A robot's forearm turns on a hollow shaft that leaves the elbow through this housing, which holds the shaft's front bearing and keeps coolant out (IP65). Measured from the elbow's flat front, which offers about 162 mm square round the axis, a reducer flange 147 mm across and its screw heads stand 16 mm high on the axis, the 90 × 125 × 18 mm ball bearing lies from 122 to 140 mm, a 100 × 120 × 12 mm lip seal from 140 to 152 mm, and the shaft's turning flange begins at 158 mm; the elbow has eight M6 threads at 92 mm radius, 9° to each side of its diagonals, and a 6 mm dowel on one diagonal. To set the shaft's zero, a gauge puts one 4 mm peg into the top of this housing, 146 mm from the elbow's front, and another into the turning flange. The bearing brings up to 12 kN from any side, seal and bearing go in from the reducer's end and the shaft from the other, and 400 housings are needed a year.

Reducer and front bearing must share one axis, so every seat is turned in one chucking. The 147 mm rebate, 18 mm deep, centres the housing on the reducer's flange and clears its screw heads by 2 mm.

It is sand cast in A356 round a core, which suits 400 a year and keeps weight off the elbow. A 160 mm square flange, 30 mm thick, takes the screws at its corners. From it rises a neck 143 mm across with a 128 mm bore. At its root, 12 kN × 101 mm gives 1,212 N m, and a section modulus of 102,800 mm³ keeps the stress near 12 MPa.

The bearing's seat is 0.04 mm under size, because aluminium grows more than steel when warm. A shoulder in front and a snap ring behind hold the bearing. A lip 4 mm thick keeps the seal in, and the housing ends at 156 mm, 2 mm short of the turning flange.

The part in build123d (millimetres):

```python
"""Elbow nose; z = 0 is the elbow's flat front, z runs along the shaft, and y looks up on the robot."""

import math
from functools import cache
from typing import NamedTuple
from build123d import *

STOCK = 3  # on cast faces that are machined
DRAFT = 1.5
LEAD = 0.8  # lead-in chamfer
CUTTER = 20  # the end mill that shapes pads and pockets
CLEAR = {3: 3.4, 4: 4.5, 5: 5.5, 6: 6.6, 8: 9, 10: 11, 12: 13.5}
COUNTERBORE = {4: 8, 5: 10, 6: 11, 8: 15, 10: 18, 12: 20}
DOWEL = {3: 8, 6: 16, 8: 20}  # ISO 8734: the length that goes with each diameter, half of it in each piece
ZERO_GAUGE = 4


def ring(pcd, count, start=0.0):
    """Spots evenly spaced on a circle."""
    return [polar(pcd / 2, start + 360 * k / count) for k in range(count)]


def polar(r, angle):
    return r * math.cos(math.radians(angle)), r * math.sin(math.radians(angle))


def mirrored(spots):
    """The same spots, seen from the other side of their plane."""
    return [(x, -y, *rest) for x, y, *rest in spots]


class StrainWave(NamedTuple):
    """A strain wave unit with its own crossed roller bearing; z = 0 is its seat, and the output looks up."""
    name: str
    ratio: float
    teeth: float  # pitch diameter
    flange: float
    flange_z: tuple
    screw: int
    spots: list
    front: tuple  # diameter and end of the body on the output's side
    back: tuple  # the same on the input's side
    output: tuple  # diameter and face
    out_screw: int
    out_spots: list
    out_dowel: tuple
    grams: float


REDUCER_4 = StrainWave(
    "strain wave reducer, size 32 with hollow shaft, 50 to 1, 76 N m",
    ratio=50, teeth=81, flange=147, flange_z=(0, 11), screw=5, spots=ring(132, 12, 15),
    front=(115, 24), back=(115, -32.5), output=(97, 25), out_screw=5, out_spots=ring(72, 12), out_dowel=polar(36, 15), grams=3900)
WAVE_DOWEL = 3
NOSE_FLANGE, NOSE_FLANGE_T, NOSE_FLANGE_R = 160, 30, 24
NOSE_D, NOSE_L = 143, 156
NOSE_SPOTS = [polar(92, corner + a) for corner in (45, 135, 225, 315) for a in (-9, 9)]
NOSE_DOWEL, LINK_DOWEL = polar(92, 45), 6  # the dowel that clocks the housing on the elbow
NOSE_RECESS, NOSE_ROOM, NOSE_LIP, NOSE_LIP_T = 18, 128, 106, 4
BEARING_4, SEAL_4 = (90, 125, 18), (100, 120, 12)  # 6918
BEARING_4_FITS = (0.02, 0.04)  # m5 on its journal, whose load turns, and N7 in the warm aluminium
BORE_CLIP, BORE_CLIP_PLAY, BORE_CLIP_LAND = (128.2, 2.5, 5.3), 0.2, 7  # snap ring SB 125 behind it: groove, thickness, width


def up(x=0.0, y=0.0, z=0.0):
    return Plane((x, y, z), (1, 0, 0), (0, 0, 1))


def down(x=0.0, y=0.0, z=0.0):
    return Plane((x, y, z), (1, 0, 0), (0, 0, -1))


def slope(degrees):
    return math.tan(math.radians(degrees))


def turned(*profile):
    """A solid of revolution about z from its corners (radius, z)."""
    with BuildPart() as solid:
        with BuildSketch(Plane.XZ):
            Polygon(*profile, align=None)
        revolve(axis=Axis.Z)
    return solid.part


def sleeve(bore, outside, start, end):
    return turned((bore / 2, start), (outside / 2, start), (outside / 2, end), (bore / 2, end))


def drafted(outline, plane, height, draft=DRAFT, edge=0.0):
    """The outline raised from a plane with draft, its top edge rounded."""
    with BuildPart() as solid:
        extrude(outline, height, taper=draft)
        if edge:
            fillet(solid.faces().sort_by(Axis.Z)[-1].edges(), edge)
    return solid.part.moved(plane.location)


def rounded(x0, x1, y0, y1, radius):
    with BuildSketch() as outline:
        with Locations(((x0 + x1) / 2, (y0 + y1) / 2)):
            RectangleRounded(x1 - x0, y1 - y0, radius)
    return outline.sketch


def disc(radius, x=0.0, y=0.0):
    with BuildSketch() as outline:
        with Locations((x, y)):
            Circle(radius)
    return outline.sketch


def sector(inner, outer, start, end, radius):
    """A piece of a ring between two angles, with rounded corners."""
    arcs = [[polar(r, a) for a in (start, (start + end) / 2, end)] for r in (inner, outer)]
    with BuildSketch() as outline:
        with BuildLine():
            ThreePointArc(*arcs[1])
            Line(arcs[1][-1], arcs[0][-1])
            ThreePointArc(*arcs[0][::-1])
            Line(arcs[0][0], arcs[1][0])
        make_face()
        fillet(outline.vertices(), radius)
    return outline.sketch


def radial(angle, radius, z):
    return Plane((*polar(radius, angle), z), (0, 0, 1), (*polar(1, angle), 0))


class Cut(NamedTuple):
    """A machined feature at each spot of a plane whose z points out of the metal; "over" is the stock above that plane."""
    kind: str
    plane: Plane
    spots: list
    size: float
    depth: float = 0
    over: float = 0
    other: float = 0  # a pad's second side, a seat's cored diameter, a spigot's surround, a thread's pitch
    lead: float = 0
    tool: float = CUTTER
    jig: bool = False


MIDDLE = [(0, 0)]


def spotface(plane, spots, d, over):
    return Cut("spotface", plane, spots, d, 0, over)


def drilled(plane, spots, d, depth, over=0):
    return Cut("drilled", plane, spots, d, depth, over)


def reamed(plane, spots, d, depth, lead=0.4):
    return Cut("reamed", plane, spots, d, depth, lead=lead)


def in_jig(cut):
    """The same hole, made through a bush: the drill's point is sharper, and the reamer goes as deep as the drill."""
    return cut._replace(jig=True)


def dowel_hole(plane, spot, d):
    """H7, for the dowel's other half."""
    return reamed(plane, [spot], d, DOWEL[d] / 2 + 1, 0.4 * (d > WAVE_DOWEL))


def gauge_hole(plane):
    return in_jig(reamed(plane, MIDDLE, ZERO_GAUGE, ZERO_GAUGE + 1, 0))


def pilot_drill(cut):
    """Diameter and full depth of the hole that is drilled first."""
    if cut.kind == "tapped":
        return round((cut.size - cut.other) * 10 + 0.01) / 10, cut.depth + 2.5 * cut.other
    return (round(cut.size - 0.2, 1), cut.depth + (0 if cut.jig else 1.5)) if cut.kind == "reamed" else (cut.size, cut.depth)


def cutter(cut):
    """What the tools take away for one spot."""
    r, top = cut.size / 2, cut.over + 0.01
    if cut.kind == "pad":
        with BuildPart() as room:
            with BuildSketch():
                RectangleRounded(cut.size, cut.other, cut.tool / 2 - 0.001)
            extrude(amount=cut.over)
        return room.part
    if cut.kind == "track":
        with BuildPart() as room:
            extrude(sector(cut.size - cut.other / 2, cut.size + cut.other / 2, -cut.depth, cut.depth, cut.tool / 2), cut.over, dir=(0, 0, 1))
        return room.part
    if cut.kind == "spigot":
        return turned((r - cut.lead, 0), (r, -cut.lead), (r, -cut.depth), (cut.other / 2, -cut.depth), (cut.other / 2, 0))
    mouth = [(r, -cut.lead), (r + cut.lead, 0), (r + cut.lead, top)] if cut.lead else [(r, top)]
    if cut.kind in ("seat", "spotface"):
        return turned((0, -cut.depth), (r, -cut.depth), *mouth, (0, top))
    d, deep = pilot_drill(cut)
    step = [(d / 2, -cut.depth)] * (deep > cut.depth) + [(r, -cut.depth)] if d < cut.size else []
    return turned((0, -deep - d / 2 * slope(31 if cut.jig else 20)), (d / 2, -deep), *step, *mouth, (0, top))


def machine(*setups):
    """Takes the features of each set-up out of the part that is being built."""
    for setup in setups:
        tools = [(cutter(cut), cut) for cut in setup.values()]
        add([tool.moved(cut.plane.location * Pos(*spot)) for tool, cut in tools for spot in cut.spots], mode=Mode.SUBTRACT)


NOSE_SEAL_Z = NOSE_L - NOSE_LIP_T - SEAL_4[2]
NOSE_BEARING_Z = NOSE_SEAL_Z - BEARING_4[2]
NOSE_CLIP_Z = NOSE_BEARING_Z - BORE_CLIP_PLAY - BORE_CLIP[1]
NOSE_GROOVE, NOSE_SEAT_R = (NOSE_CLIP_Z, NOSE_CLIP_Z + BORE_CLIP[1] + 0.15), (BEARING_4[1] - BEARING_4_FITS[1]) / 2
NOSE_INSIDE = [(REDUCER_4.flange / 2 + LEAD, 0), (REDUCER_4.flange / 2, LEAD), (REDUCER_4.flange / 2, NOSE_RECESS), (NOSE_ROOM / 2, NOSE_RECESS),
               (NOSE_ROOM / 2, NOSE_CLIP_Z - BORE_CLIP_LAND - 3), (NOSE_SEAT_R, NOSE_CLIP_Z - BORE_CLIP_LAND), (NOSE_SEAT_R, NOSE_SEAL_Z),
               (SEAL_4[1] / 2 + 0.4, NOSE_SEAL_Z), (SEAL_4[1] / 2, NOSE_SEAL_Z + 1),
               (SEAL_4[1] / 2, NOSE_L - NOSE_LIP_T), (NOSE_LIP / 2, NOSE_L - NOSE_LIP_T), (NOSE_LIP / 2, NOSE_L)]
NOSE_GRIP = NOSE_FLANGE_T - 2
NOSE_CUTS = {"screw holes": drilled(up(z=NOSE_FLANGE_T), NOSE_SPOTS, CLEAR[6], NOSE_FLANGE_T + 0.5),
             "screw seats": spotface(up(z=NOSE_GRIP), NOSE_SPOTS, COUNTERBORE[6], 3)}
NOSE_JIG = {"dowel hole": in_jig(dowel_hole(down(), *mirrored([NOSE_DOWEL]), LINK_DOWEL)),
            "zero hole": gauge_hole(radial(90, NOSE_D / 2 - (NOSE_L - 10 - NOSE_FLANGE_T) * slope(1.1), NOSE_L - 10))}


@cache
def nose_skin():
    half = NOSE_FLANGE / 2
    with BuildPart() as skin:
        add(drafted(rounded(-half, half, -half, half, NOSE_FLANGE_R), up(z=-STOCK), NOSE_FLANGE_T + STOCK, 1.1, 2))
        add(drafted(disc(NOSE_D / 2), up(z=NOSE_FLANGE_T), NOSE_L - NOSE_FLANGE_T, 1.1, 1.5))
        fillet(skin.edges().filter_by(GeomType.CIRCLE).filter_by(lambda e: abs(e.radius - NOSE_D / 2) < 0.01), 3)
    return skin.part


with BuildPart() as nose:
    add(nose_skin())
    split(bisect_by=Plane.XY)
    add(turned((0, 0), *NOSE_INSIDE, (0, NOSE_L)), mode=Mode.SUBTRACT)
    add(sleeve(BEARING_4[0], BORE_CLIP[0], *NOSE_GROOVE), mode=Mode.SUBTRACT)
    machine(NOSE_CUTS, NOSE_JIG)

result = nose.part
```
